- Stub axle that drives one front wheel of a sewer crawler. 80 a year.
- Positions are distances from the crawler's middle plane, along the axle.
- Two ball bearings 15 x 28 x 7: one at 40 to 47, one at 62 to 69.
- Between them, from 48 to 62, a steel gear with a 15 mm bore and a 5 mm keyway brings the torque.
- Two pressure lip seals for a shaft of 15 mm lie between 70 and 84. The housing ends at 84.5.
- The wheel has a 14 mm bore with a 5 mm keyway from 86 to 106.5. Its outer half, 4 mm thick at the middle, rests on the axle's end at 107 and is held by an M6 x 16 screw.
- Torque 16 N m at the peak, both ways; 300 N radially at 99, knocks included.
- Gritty sewage outside the seals, 1.3 bar of air inside.

Grit under a seal's lip wears a soft shaft, and sewage rusts a plain one. Stainless 420 can be hardened, so I turn the axle from that bar, harden the land from 69 to 84.5 and grind it together with the seats of gear and outer bearing.

A collar 18 mm in diameter and 1 mm wide stands between inner bearing and gear. It gives both a shoulder, and the outer bearing then stops against the gear. The wheel's seat is 13.98 mm, thinner than the 14.98 mm land, so the lips slide over its key seat without touching an edge.

The wheel's load acts 33.5 mm outside the outer bearing's middle: 300 N gives 10 N m, or 30 MPa in 15 mm. The peak torque adds 30 MPa of shear in the plain 14 mm section, so there is ample reserve for the key seats. Both seats are 5 mm wide and 3 deep. The M6 thread is 14 deep for the 12 mm of screw that enters it.

The part in FreeCAD (millimetres):

```python
"""Front axle."""

import math

import FreeCAD as App
import Part
from FreeCAD import Vector


def tan(degrees):
    return math.tan(math.radians(degrees))


PITCH = {1.6: 0.35, 2: 0.4, 2.5: 0.45, 3: 0.5, 4: 0.7, 5: 0.8, 6: 1, 8: 1.25, 10: 1, 12: 1.5, 16: 1.5, 22: 1.5}
TAP_DRILL = {1.6: 1.25, 2: 1.6, 2.5: 2.05, 3: 2.5, 4: 3.3, 5: 4.2, 6: 5, 8: 6.8, 10: 9, 12: 10.5, 16: 14.5}
B6902 = (15, 28, 7)
KEYWAY = {4: (2.5, 1.8), 5: (3, 2.3), 6: (3.5, 2.8)}  # DIN 6885: depth in shaft, in hub
LEAD_IN = 0.5
SEAT_FIT = 0.005
RIM_WEB = 13
RIM_PILOT_L = 8
TRACK = 198
HULL_Y = 47
BOSS_END = 84.5
AXLE_D = 15
COLLAR_D = 18
COLLAR_L = 1
WHEEL_SEAT_D = 14
GEAR_HUB = (26, 14)
GEAR_Y = HULL_Y + COLLAR_L
OUTER_BEARING_Y = GEAR_Y + GEAR_HUB[1]
SEAL_LAND = (AXLE_D - 0.02, OUTER_BEARING_Y + B6902[2], BOSS_END)  # hardened and ground: diameter, from, to
AXLE_END = TRACK / 2 + RIM_PILOT_L
GEAR_KEY = (5, GEAR_HUB[1], GEAR_Y + GEAR_HUB[1] / 2)
WHEEL_KEY = (5, 20, TRACK / 2 - 3)


def revolved(profile):
    """A solid of revolution about z from corners (diameter, z); a third number chamfers that corner."""
    corners, points = [Vector(c[0] / 2, 0, c[1]) for c in profile], []
    for k, (corner, given) in enumerate(zip(corners, profile)):
        if len(given) > 2:
            for other in (corners[k - 1], corners[(k + 1) % len(corners)]):
                points.append(corner + (other - corner).normalize() * given[2])
        else:
            points.append(corner)
    face = Part.Face(Part.makePolygon(points + points[:1]))
    return face.revolve(Vector(0, 0, 0), Vector(0, 0, 1), 360)


def tapped(point, size, depth, past=2):
    """The tool for a blind thread down from point, drilled some pitches past its end."""
    drill, bottom = TAP_DRILL[size], depth + past * PITCH[size]
    tool = revolved([(0, 0), (size, 0), (size, -depth), (drill, -depth), (drill, -bottom),
                     (0, -bottom - drill / 2 / tan(59))])
    return tool.translated(point)


def keyseat(key, shaft_d):
    """The tool for a DIN 6885 seat on the +x side of a shaft along z."""
    width, length, middle = key
    x, r = shaft_d / 2 - KEYWAY[width][0], width / 2
    low, high = middle - length / 2, middle + length / 2
    a, b = Vector(x, -r, low + r), Vector(x, r, low + r)
    c, d = Vector(x, r, high - r), Vector(x, -r, high - r)
    outline = Part.Wire([
        Part.Arc(a, Vector(x, 0, low), b).toShape(),
        Part.LineSegment(b, c).toShape(),
        Part.Arc(c, Vector(x, 0, high), d).toShape(),
        Part.LineSegment(d, a).toShape(),
    ])
    return Part.Face(outline).extrude(Vector(shaft_d - x, 0, 0))


def axle_profile(inner_end, over):
    """over: what is left for grinding on the seats of gear and outer bearing and on the seals' land. The wheel's seat is thinner than the land, so no lip meets its key seat."""
    seat, (land, start, end) = AXLE_D + SEAT_FIT, SEAL_LAND
    ground = [(seat + over, end)] if over else [(seat, start), (land, start), (land, end)]
    return inner_end + [(seat, HULL_Y), (COLLAR_D, HULL_Y), (COLLAR_D, GEAR_Y), (seat + over, GEAR_Y), *ground,
                        (WHEEL_SEAT_D - 0.02, TRACK / 2 - RIM_WEB), (WHEEL_SEAT_D - 0.02, AXLE_END, 1), (0, AXLE_END)]


over = 0

start = HULL_Y - B6902[2]
axle = revolved(axle_profile([(0, start), (AXLE_D + SEAT_FIT, start, LEAD_IN)], over))
axle = axle.cut(tapped(Vector(0, 0, AXLE_END), 6, 14))
for key, d in ((GEAR_KEY, AXLE_D), (WHEEL_KEY, WHEEL_SEAT_D)):
    axle = axle.cut(keyseat(key, d))

result = axle
Part.show(result)
```
